This part plugs a fan module blind into a switch and carries its contacts. The header has 2 x 4 pins, 0.64 mm square at 3.0 mm pitch, entering 7.5 mm, between two 2.5 mm guide pins 17.4 mm apart; its centre is 13.7 mm below the fan's axis and its stop face 20.2 mm ahead of the fan's inlet face. The module floats 0.2 mm. Flat contacts, 0.38 mm thick and 2.2 mm wide with 2.38 mm barbs, are pressed in from the fan side and soldered to a 1.0 mm board that lies on the fan. The board's parts face the plug, and four 0.8 mm motor leads reach it on that side from above. The fan offers two 2.0 mm holes, 2.9 mm deep, 17.7 mm below the axis and 11.8 mm to either side, and 2.9 mm screws 16 mm below and 16 mm to either side. A light rod's 4.4 mm foot must be held 16.2 mm ahead of the fan, 16 mm to one side, with its end 10.4 mm below the axis. Pushing home takes 40 N; air reaches 60 °C; V-0. Make 500,000 a year.

Contacts are pressed in and then soldered, so the housing is PBT-GF30 V0, which keeps its shape when hot.

The funnels for the guide pins open to 4.2 mm, which catches a pin 0.8 mm off centre, four times the float. Behind them the bores leave 0.125 mm a side. Each signal entry is 0.9 mm square and leaves 0.13 mm, so the guides steer every pin through.

The contact cavities are 2.3 mm wide at the rear, against barbs of 2.38 mm, and narrow toward the front with the core's draft. The front wall is 1.4 mm thick.

Two dowels of 1.92 mm place the housing on the fan. Ears under the screws clamp the board, which stands 0.15 mm proud of the skirt so that it is truly gripped.

The light rod's foot snaps sideways into a forked tab. A slit makes one prong 7.4 mm long; it yields 0.3 mm, about 1.5% strain, acceptable for a joint closed once.

The model, in CadQuery:

```python
"""Connector housing."""

import cadquery as cq

DRAFT = 0.6
NIP = 0.15  # the board stands this far proud of the skirt, so that the screws clamp it
FAN = 40
FAN_PITCH = 32
CORNER = FAN_PITCH / 2
CORE_PIN_AT = (17.7, 11.8)
SCREW_CLEAR = 3.4
PIPE_FOOT_X = -16.2
PLUG_X, PLUG_ROOT, PLUG_Y, PLUG_H, PLUG_W = -20.2, -9.7, -13.7, 6.2, 23.4
KEY_X, KEY_Y, KEY_Z = -19.4, -19, 8.6
BOX_W, BOX_TOP, BOX_WALL, GUSSET_X, GUSSET_Y = 25.8, PLUG_Y + PLUG_H / 2, 1.2, -3.5, -8.4
SKIRT_X, SKIRT_Y, SKIRT_WALL, SKIRT_INSET = -6.2, -12.4, 0.9, 0.1
EAR_X, EAR_Y = -2.3, -12.9
DOWEL_D, DOWEL_LENGTH, DOWELS = 1.92, 1.8, [(-CORE_PIN_AT[0], way * CORE_PIN_AT[1]) for way in (1, -1)]  # in the frame's cored corners
TAB_X, TAB_FRONT, TAB_Y, TAB_T, TAB_STEP, TAB_Z, TAB_HOLE = -10.6, -19.7, -9, 1.3, 1.4, 10.4, 4.7
TAB_END, TAB_BARB, TAB_SLIT, TAB_SLIT_R = 19.1, 0.6, 1, 0.4  # the tab is a fork, and the pipe's foot snaps into it from the side
PIN_PITCH, PIN_ENTRY, PIN_FUNNEL, PIN_ROOM, PLUG_FACE, CAVITY, GUIDE_Z, GUIDE_D = 3, 0.9, 2.2, 1.35, 1.4, (0.65, 2.3), 8.7, 2.85
GUIDES = [(PLUG_Y, GUIDE_Z), (PLUG_Y, -GUIDE_Z)]
PINS = [(PLUG_Y + row * PIN_PITCH, column * PIN_PITCH) for column in (-1.5, -0.5, 0.5, 1.5) for row in (0.5, -0.5)]
BOARD_T = 1
BOARD_HALF = 18.8
CORNERS = [(y, z) for y in (CORNER, -CORNER) for z in (CORNER, -CORNER)]  # the first takes the light pipe


def across(x):
    """The plane square to the fan's axis at x; a sketch on it is in y and z."""
    return cq.Workplane("YZ", origin=(x, 0, 0))


def span(plane, u0, u1, v0, v1):
    """A rectangle by its four sides."""
    return plane.center((u0 + u1) / 2, (v0 + v1) / 2).rect(u1 - u0, v1 - v0)


def block(x0, x1, y0, y1, z0, z1):
    """A box by its six faces."""
    return cq.Workplane("XY").box(x1 - x0, y1 - y0, z1 - z0, centered=False).translate((x0, y0, z0))


def rounded_square(side, radius):
    """A square with rounded corners."""
    return cq.Sketch().rect(side, side).vertices().fillet(radius)


def tab_underside():
    """The light pipe's tab from behind to its raised lip, in x and y."""
    low, step = TAB_Y - TAB_T - 0.2, PIPE_FOOT_X - 0.3
    return [(TAB_X, low), (step, low + 0.15), (step - TAB_STEP, low + TAB_STEP + 0.1), (TAB_FRONT, low + TAB_STEP + 0.15)]


def board_room():
    """The room in the connector housing for the board's parts and leads, open at the top."""
    depth = PLUG_ROOT + BOX_WALL + BOARD_T
    room = span(across(-BOARD_T), 0.2 - BOARD_HALF, 0, BOX_WALL - BOX_W / 2, BOX_W / 2 - BOX_WALL).extrude(depth, taper=DRAFT)
    posts = across(-BOARD_T).pushPoints(DOWELS).circle(DOWEL_D / 2 + 0.2).extrude(depth, taper=-DRAFT)
    return room.cut(posts)


outside, inside = FAN / 2 - SKIRT_INSET, FAN / 2 - SKIRT_INSET - SKIRT_WALL

housing = (
    across(PLUG_ROOT)
    .center(PLUG_Y, 0)
    .rect(PLUG_H, PLUG_W)
    .extrude(PLUG_X - PLUG_ROOT, taper=DRAFT)
    .faces("<X")
    .edges("<Y")
    .chamfer(0.7)
)

# keys
for z in (KEY_Z, -KEY_Z):
    key = span(across(PLUG_ROOT), KEY_Y, PLUG_Y - PLUG_H / 2 + 0.5, z - 0.7, z + 0.7)
    housing = housing.union(key.extrude(KEY_X - PLUG_ROOT, taper=DRAFT))

# the box over the board
box = span(across(-BOARD_T), 0.2 - outside, GUSSET_Y, -BOX_W / 2, BOX_W / 2).extrude(PLUG_ROOT + BOARD_T, taper=DRAFT)
gusset = (
    cq.Workplane("XY")
    .polyline([(PLUG_ROOT, BOX_TOP), (GUSSET_X + BOX_TOP - GUSSET_Y, BOX_TOP + 0.1), (GUSSET_X, GUSSET_Y), (PLUG_ROOT, GUSSET_Y)])
    .close()
    .extrude(FAN, both=True)
)
housing = housing.union(box).cut(gusset)

# the skirt, with an ear and a pocket for each screw
skirt_profile = (
    cq.Sketch()
    .rect(SKIRT_Y + outside, 2 * outside)
    .vertices("<X")
    .fillet(outside - CORNER)
)
skirt = (
    across(-NIP)
    .center((SKIRT_Y - outside) / 2, 0)
    .placeSketch(skirt_profile)
    .extrude(SKIRT_X + NIP, taper=DRAFT)
    .cut(across(EAR_X).placeSketch(rounded_square(2 * inside - 0.2, inside - CORNER - 0.1)).extrude(SKIRT_X - EAR_X, taper=-DRAFT))
    .cut(block(EAR_X, 0, EAR_Y, 0, 0.1 - inside, inside - 0.1))
    .cut(across(0).placeSketch(rounded_square(2 * inside, inside - CORNER)).extrude(-BOARD_T))
)
housing = housing.union(skirt).cut(board_room())

dowels = across(-BOARD_T).pushPoints(DOWELS).circle(DOWEL_D / 2).extrude(BOARD_T + DOWEL_LENGTH, taper=DRAFT)
housing = housing.union(dowels)

# the tab
under = tab_underside()
tab = (
    cq.Workplane("XY", origin=(0, 0, TAB_Z))
    .polyline(under + [(TAB_FRONT, TAB_Y + TAB_STEP), (under[2][0] + 0.5, TAB_Y + TAB_STEP), (under[1][0] + 0.5, TAB_Y), (TAB_X, TAB_Y)])
    .close()
    .extrude(TAB_END - TAB_Z)
)
for end, top in ((TAB_X, TAB_Y), (under[2][0], TAB_Y + TAB_STEP)):  # its foot, which rises into the lip
    tab = tab.union(block(TAB_FRONT, end, PLUG_Y + 2.5, top, TAB_Z, PLUG_W / 2 - 0.15))

# a slit frees the prong that has the barb
prong, seat = PIPE_FOOT_X - TAB_HOLE / 2, CORNER - TAB_HOLE / 2
fork = (
    cq.Sketch()
    .polygon([
        (prong, PLUG_W / 2), (prong + TAB_SLIT, PLUG_W / 2), (prong + TAB_SLIT, seat), (prong + TAB_HOLE, seat), (prong + TAB_HOLE, TAB_END),
        (prong, TAB_END), (prong + TAB_BARB, CORNER + 1.6), (prong, CORNER + 0.6), (prong, PLUG_W / 2),
    ])
    .vertices("<Y")
    .fillet(TAB_SLIT_R)
)
tab = tab.cut(cq.Workplane("XZ").placeSketch(fork).extrude(FAN))
housing = housing.union(tab)

# cavities for the contacts and the guide pins
cavities = across(PLUG_ROOT + BOX_WALL)
cavity_depth = PLUG_X + PLUG_FACE - PLUG_ROOT - BOX_WALL
housing = (
    housing
    .cut(cavities.pushPoints(PINS).rect(*CAVITY).extrude(cavity_depth, taper=DRAFT))  # keeps the fork in line with its pin
    .cut(cavities.pushPoints(PINS).rect(PIN_ROOM, PIN_ROOM).extrude(cavity_depth, taper=DRAFT))
    .cut(cavities.pushPoints(GUIDES).circle(GUIDE_D / 2 + 0.1).extrude(cavity_depth, taper=DRAFT))
)

face = across(PLUG_X)
housing = (
    housing
    .cut(face.pushPoints(PINS).rect(PIN_ENTRY, PIN_ENTRY).extrude(PLUG_FACE))
    .cut(face.pushPoints(GUIDES).circle(GUIDE_D / 2 - 0.05).extrude(PLUG_FACE))
)

# funnels
housing = (
    housing
    .cut(face.pushPoints(PINS).rect(PIN_FUNNEL, PIN_FUNNEL).extrude(1.1, taper=35))
    .cut(face.pushPoints(GUIDES).circle(GUIDE_D / 2 + 0.7).extrude(1.1, taper=35))
)

housing = housing.cut(across(0).pushPoints(CORNERS[2:]).circle(SCREW_CLEAR / 2).extrude(EAR_X))

result = housing
```
